This is the lower of two plates that join a quadcopter's arms, legs and electronics. Positions are in mm from the aircraft's centre, x to the nose; the arms lie on the diagonals.

1. Arm clamps at radius 50 and 82, each with two M2.5 screws 21 apart across the arm; the arms' inner ends are at 44. The inner clamp has a 2.5 dowel between them that passes through; the outer, 27 x 6, has two 2 mm pegs 10 apart.
2. Legs under the outer clamps, each with a 2.2 screw at (±46, ±60.8).
3. M3 screws: controller (±15.25, ±15.25), spacers (±16, ±40), power board (-51.5, ±13) and (-34.5, ±22.5), belly (±20, ±53.5).
4. Dampers at (±22.5, ±21), which grip 1 mm plate in 5 mm holes.
5. Belly walls stand 58.2 out on four sides.
6. Leads rise at (-33, ±4) and (30, 0), and cooling air too.
7. Landing: 60 N up, 152 out along an arm and 54 to its side. The second plate, 20 higher, shares the moment.
8. 25 a year.

The dampers grip 1 mm, so the plate is 1 mm thick. The arms end at radius 44, where the landing moment is 60 N x 108 mm = 6.5 N m. Between the front windows the plate is about 43 mm wide there, and alone it would see 900 MPa. With the second plate 20 mm above, the moment becomes a push or pull of about 320 N, or 8 MPa on average. The foot also stands 54 mm beside the arm, and that twist of 60 N x 54 mm = 3.2 N m becomes a sideways force of about 160 N in each plate, or 4 MPa of shear on average. I take 7075-T6 for its strength where screws load it locally.

It is flat and full of holes, so it is laser-cut from sheet and anodised, with no tool to pay for. The middle is an octagon 57.9 mm out on its four main sides, 0.3 mm clear of the belly's walls. Four tabs reach radius 86, just past the outer clamps, and leave 2 mm outside their screw holes. Windows between the fixing points let the leads and the air through and save mass; their corners are rounded.

The part in build123d (millimetres):

```python
"""Lower deck."""

from build123d import *

CLEAR = {2: 2.4, 2.5: 2.9, 3: 3.4}
ARM_ANGLES = (-45, -135, 135, 45)
PIN_D = 2.5
CLAMP_PITCH = 21
PEG_PITCH = 10
PEG_HOLE = 2.3
INNER_R, OUTER_R = 50, 82
DECK_T = 1
TAB_W, TAB_R, DECK_FILLET = 28, 86, 3
ARM_SLOT = (20, 13)
DECK_WINDOWS = ((0, 0, 22, 22), (36.5, 0, 35, 22), (41, 0, 26, 42), (-36.5, 0, 35, 14), (-31.5, 0, 25, 26), (0, 36.5, 22, 35), (0, -36.5, 22, 35))  # x, y, length, width
SPACERS = [(sx * 16, sy * 40) for sx in (1, -1) for sy in (1, -1)]
LEG_SCREW = (-6.5, 10.5)  # holds the leg until the outer clamp's screws go down into it; along and across the arm, from that clamp
BELLY_HIGH = (60, 40)
BELLY_WALL = 1
UPSTAND_STEP = 0.8
UPSTAND_PLAY = 0.3
BELLY_SCREWS = [(sx * 20, sy * 53.5) for sx in (1, -1) for sy in (1, -1)]
DAMPER_NECK = 5
STACK_PITCH = 30.5
POWER_X = -43
POWER_HOLES = [(x, s * y) for x, y in ((-8.5, 13), (8.5, 22.5)) for s in (1, -1)]
TRAY_DAMPERS = [(sx * 22.5, sy * 21) for sx in (1, -1) for sy in (1, -1)]


def square(pitch, other=None):
    return [(sx * pitch / 2, sy * (other or pitch) / 2) for sx in (1, -1) for sy in (1, -1)]


def octagon(far, half):
    return [(far, -half), (far, half), (half, far), (-half, far), (-far, half), (-far, -half), (-half, -far), (half, -far)]


def on_arms(r, points):
    """Points given along and across each arm, from radius r."""
    return [tuple(Vector(r + x, y).rotate(Axis.Z, a))[:2] for a in ARM_ANGLES for x, y in points]


CLAMP_HOLES, PEGS = ([(0, pitch / 2), (0, -pitch / 2)] for pitch in (CLAMP_PITCH, PEG_PITCH))
INNER_HOLES, OUTER_HOLES = on_arms(INNER_R, CLAMP_HOLES), on_arms(OUTER_R, CLAMP_HOLES)
LEG_SCREWS = [(x, y) for x, y in on_arms(OUTER_R, [LEG_SCREW, (LEG_SCREW[0], -LEG_SCREW[1])]) if abs(y) > abs(x)]
ESC_POSTS, POWER_POSTS = square(STACK_PITCH), [(POWER_X + x, y) for x, y in POWER_HOLES]

with BuildPart() as deck:
    with BuildSketch() as outline:
        far = BELLY_HIGH[0] - UPSTAND_STEP - BELLY_WALL - UPSTAND_PLAY
        Polygon(*octagon(far, sum(BELLY_HIGH) - far), align=None)
        for angle in (45, 135):
            Rectangle(2 * TAB_R, TAB_W, rotation=angle)
        for x, y, length, width in DECK_WINDOWS:
            with Locations((x, y)):
                Rectangle(length, width, mode=Mode.SUBTRACT)
        fillet(outline.vertices(), DECK_FILLET - 1)
        with PolarLocations((INNER_R + OUTER_R) / 2, 4, ARM_ANGLES[0]):
            SlotOverall(*ARM_SLOT, mode=Mode.SUBTRACT)
        with Locations(*INNER_HOLES, *OUTER_HOLES):
            Circle(CLEAR[2.5] / 2, mode=Mode.SUBTRACT)
        with Locations(*ESC_POSTS, *POWER_POSTS, *SPACERS, *BELLY_SCREWS):
            Circle(CLEAR[3] / 2, mode=Mode.SUBTRACT)
        with Locations(*on_arms(INNER_R, [(0, 0)]), *LEG_SCREWS):
            Circle((PIN_D + 0.2) / 2, mode=Mode.SUBTRACT)
        with Locations(*on_arms(OUTER_R, PEGS)):
            Circle(PEG_HOLE / 2, mode=Mode.SUBTRACT)
        with Locations(*TRAY_DAMPERS):
            Circle(DAMPER_NECK / 2, mode=Mode.SUBTRACT)
    extrude(amount=DECK_T)

result = deck.part
```
